- Encloses the rear of a servo motor that sticks out of the side of a robot's elbow.
- Datum: the elbow's round machined side face, about 228 mm across, with a 200 mm opening. The motor's axis is its centre.
- Six M5 threads, 10 mm deep, on a 216 mm circle. Two opposite ones lie on a line through the centre that is parallel to two of the motor's sides.
- Motor: 130 mm square, with its corners notched 22 mm deep, up to 6 mm beyond the face, then 121 mm square with well-rounded corners up to 53 mm. It must not touch the hood.
- The motor gives off heat.
- Knocks from parts and people in a moulding or die-casting cell; dust. IP40.
- It comes off for motor service.
- 400 a year.

The hood has to take knocks beside a working machine and pass on the motor's heat, so I make it of aluminium, not plastic. Sand casting suits a deep box with a stout flange at 400 a year: the shape draws straight from the sand with its mouth up, and the pattern is cheap.

The box is 152 mm square with 50 mm corners and 62 mm high. Its roof is 5 mm thick, which leaves 4 mm behind the motor. The side walls are about 4.5 mm and stay some 6 mm clear of the motor's sides and 3 mm clear of its notched corners. All walls lean 2° so that the pattern lifts out.

The flange is 232 mm across and 9 mm thick, and covers the whole elbow face. Six 5.5 mm holes lie well outside the box's corners, where a key reaches the screws directly. Only the joint face and these holes are machined; the rest is painted as cast.

CAD program (CadQuery, mm):

```python
"""Motor hood."""

import cadquery as cq

STOCK = 3
DRAFT = 2
SCREW_CLEAR = 5.5
SCREW_CIRCLE_R, SCREW_COUNT = 108, 6
HOOD_R, HOOD_WIDE, HOOD_HIGH, HOOD_FLANGE = 116, 152, 62, 9


def tablet(wide, high, r):
    return cq.Sketch().rect(wide, high).vertices().fillet(r)


def hood_body():
    flange = (
        cq.Workplane("XY", origin=(0, 0, -STOCK))
        .circle(HOOD_R)
        .extrude(HOOD_FLANGE + STOCK, taper=DRAFT)
        .faces(">Z").edges().fillet(3)
    )
    dome = (
        cq.Workplane("XY")
        .placeSketch(tablet(HOOD_WIDE, HOOD_WIDE, 50))
        .extrude(HOOD_HIGH, taper=DRAFT)
        .faces(">Z").edges().fillet(18)
    )
    # the foot of the dome, where it meets the flange
    foot = cq.selectors.BoxSelector(
        (-HOOD_WIDE / 2 - 4, -HOOD_WIDE / 2 - 4, HOOD_FLANGE - 1),
        (HOOD_WIDE / 2 + 4, HOOD_WIDE / 2 + 4, HOOD_FLANGE + 1),
        boundingbox=True,
    )
    return flange.union(dome).edges(foot).fillet(4)


def hood_core():
    return (
        cq.Workplane("XY", origin=(0, 0, -STOCK))
        .placeSketch(tablet(HOOD_WIDE - 9, HOOD_WIDE - 9, 45))
        .extrude(HOOD_HIGH - 5 + STOCK, taper=DRAFT)
        .faces(">Z").edges().fillet(13)
    )


joint_face = cq.Workplane("XY").circle(HOOD_R + 4).extrude(-(STOCK + 1))

screws = (
    cq.Workplane("XY", origin=(0, 0, -1))
    .polarArray(SCREW_CIRCLE_R, 0, 360, SCREW_COUNT)
    .circle(SCREW_CLEAR / 2)
    .extrude(HOOD_FLANGE + 2)
)

result = hood_body().cut(hood_core()).cut(joint_face).cut(screws)
```
